This is the upper, opening half of an 85 mm long clamp round a sewer camera's 76 mm tube, lined with 1.5 mm rubber. From the tube's axis, an 8 mm hinge pin lies 51 mm to the left, held by 20 mm knuckles at both ends of the lower half; two M6 bolts stand 57 mm to the right, 12 and 73 mm along, and leave sideways. It also carries three guard tabs against radial planes at 40°, 90° and 140° from level right, anticlockwise seen from the rear. The tabs lie on the anticlockwise side of the first two planes and the clockwise side of the third. Their M5 screws are 59 mm out, 15 and 70 mm along. A rolled-over skid loads one tab with 20 N m in its plane. Twenty a year work in dirty water.

Hinge, bore and three lug faces in one piece suit milling from a 6061-T6 block, at a volume that would not repay a casting pattern. It is anodised against the water.

The ring is 7.7 mm thick round a 78.6 mm bore. Three lugs, 10.5 mm thick, reach 66 mm out and give each tab a flat radial face. Their 5.5 mm holes are 55 mm apart, so 20 N m becomes about 360 N on each screw, which is light for M5.

The hinge has one middle knuckle, 44.6 mm long, which leaves 0.2 mm of play at each end. Its 8.1 mm bore turns freely on the pin.

On the right a thick ear has two open 6.6 mm slots. Slackened bolts slide out with their nuts on, so no loose nut drops into the sewer. The split leaves 1.5 mm between the halves, so that the bolts squeeze the rubber and not the other half.

CAD program (FreeCAD, mm):

```python
"""Clamp cap."""

import math
import FreeCAD as App
import Part
from FreeCAD import Vector

CLEAR = {1.6: 1.8, 3: 3.4, 5: 5.5, 6: 6.6, 8: 9, 12: 13}  # clearance holes
CLAMP_L, CLAMP_R, CLAMP_BORE, CLAMP_GAP = 85, 47, 39.3, 1.5
CLAMP_BLEND = 5.5  # inside corners
HINGE_X, KNUCKLE_R, KNUCKLE_L, KNUCKLE_RELIEF, KNUCKLE_PLAY = -51, 9.5, 20, 11, 0.2
HINGE_BORE = 8.1
EAR_X = 64
CAP_EAR = 13
CLAMP_BOLT_X, CLAMP_BOLTS = 57, (12, 73)
GUARDS = ((140, 1), (90, -1), (40, -1))  # angle of each lug's face, and the side of it that the lug is on
GUARD_LUG, GUARD_LUG_T = 66, 10.5
TAB_BOLT_AT = 59
TAB_BOLTS = (15, 70)


def polar(r, degrees):
    return Vector(r * math.cos(math.radians(degrees)), r * math.sin(math.radians(degrees)), 0)


def short_arc(start, end, centre):
    """The shorter arc about centre from start to end."""
    radius = start.distanceToPoint(centre)
    outward = (start + end) * 0.5 - centre
    outward.normalize()
    return Part.Arc(start, centre + outward * radius, end).toShape()


def lug_foot(angle, y, way):
    """The blend between the ring and a lug's side at y: its end on the ring, its centre and its end on the lug."""
    turn = App.Rotation(Vector(0, 0, 1), angle)
    centre_y = y + way * CLAMP_BLEND
    x = math.sqrt((CLAMP_R + CLAMP_BLEND) ** 2 - centre_y ** 2)
    centre = turn.multVec(Vector(x, centre_y, 0))
    return centre * (CLAMP_R / (CLAMP_R + CLAMP_BLEND)), centre, turn.multVec(Vector(x, y, 0))


def clamp_outline(ear, lugs):
    """Half a clamp above the split, without its bore: ring, knuckle, ear and lugs of (angle, side, reach, thickness)."""
    origin = Vector(0, 0, 0)
    split = Vector(-CLAMP_BORE + 0.5, CLAMP_GAP / 2, 0)

    ring, centre, side = lug_foot(0, ear, 1)
    edges = Part.makePolygon([split, Vector(EAR_X, CLAMP_GAP / 2, 0), Vector(EAR_X, ear, 0), side]).Edges
    edges.append(short_arc(side, ring, centre))

    # anticlockwise, from the ear to the knuckle
    for angle, way, reach, thickness in sorted(lugs):
        low, high = sorted((0, way * thickness))
        turn = App.Rotation(Vector(0, 0, 1), angle)
        start, centre, side = lug_foot(angle, low, -1)
        edges.append(short_arc(ring, start, origin))
        edges.append(short_arc(start, side, centre))
        ring, centre, end = lug_foot(angle, high, 1)
        edges += Part.makePolygon([side, turn.multVec(Vector(reach, low, 0)),
                                   turn.multVec(Vector(reach, high, 0)), end]).Edges
        edges.append(short_arc(end, ring, centre))

    hinge = Vector(HINGE_X, 0, 0)
    to_ring, to_hinge = CLAMP_R + CLAMP_BLEND, KNUCKLE_R + CLAMP_BLEND
    x = (HINGE_X ** 2 + to_ring ** 2 - to_hinge ** 2) / (2 * HINGE_X)
    centre = Vector(x, math.sqrt(to_ring ** 2 - x ** 2), 0)
    start = centre * (CLAMP_R / to_ring)
    end = hinge + (centre - hinge) * (KNUCKLE_R / to_hinge)
    edges.append(short_arc(ring, start, origin))
    edges.append(short_arc(start, end, centre))

    # the split, which runs round the knuckle
    touch = -math.degrees(math.acos(KNUCKLE_R / (-HINGE_X - CLAMP_BORE)))
    heel = hinge + polar(KNUCKLE_R, touch)
    edges.append(Part.Arc(end, Vector(HINGE_X - KNUCKLE_R, 0, 0), heel).toShape())
    edges.append(Part.makeLine(heel, split))
    return Part.Face(Part.Wire(edges))


def bolt_slots():
    """Open slots, into which the clamp's bolts slide from the side."""
    r = CLEAR[6] / 2
    far = 2 * EAR_X - CLAMP_BOLT_X
    slots = []
    for z in CLAMP_BOLTS:
        top, bottom = Vector(CLAMP_BOLT_X, 0, z + r), Vector(CLAMP_BOLT_X, 0, z - r)
        edges = Part.makePolygon([bottom, Vector(far, 0, z - r), Vector(far, 0, z + r), top]).Edges
        edges.append(Part.Arc(top, Vector(CLAMP_BOLT_X - r, 0, z), bottom).toShape())
        slots.append(Part.Face(Part.Wire(edges)))
    return slots


GUARD_LUGS = [(angle, way, GUARD_LUG, GUARD_LUG_T) for angle, way in GUARDS]
KNUCKLE_CUT = -30  # the reliefs beside the knuckles run from here outward

cap = clamp_outline(CAP_EAR, GUARD_LUGS).extrude(Vector(0, 0, CLAMP_L))
cap = cap.cut(Part.makeCylinder(CLAMP_BORE, CLAMP_L))

relief = 2 * (KNUCKLE_L + KNUCKLE_PLAY)
for z in (0, CLAMP_L):
    corner = Vector(KNUCKLE_CUT - EAR_X, KNUCKLE_RELIEF - EAR_X, z - relief / 2)
    cap = cap.cut(Part.makeBox(EAR_X, EAR_X, relief, corner))

for slot in bolt_slots():
    cap = cap.cut(slot.extrude(Vector(0, CAP_EAR + 0.5, 0)))

for angle, way in GUARDS:
    for z in TAB_BOLTS:
        base = polar(TAB_BOLT_AT, angle) + Vector(0, 0, z)
        cap = cap.cut(Part.makeCylinder(CLEAR[5] / 2, GUARD_LUG_T, base, polar(1, angle + 90 * way)))

cap = cap.cut(Part.makeCylinder(HINGE_BORE / 2, CLAMP_L, Vector(HINGE_X, 0, 0)))

result = cap.removeSplitter()
Part.show(result)
```
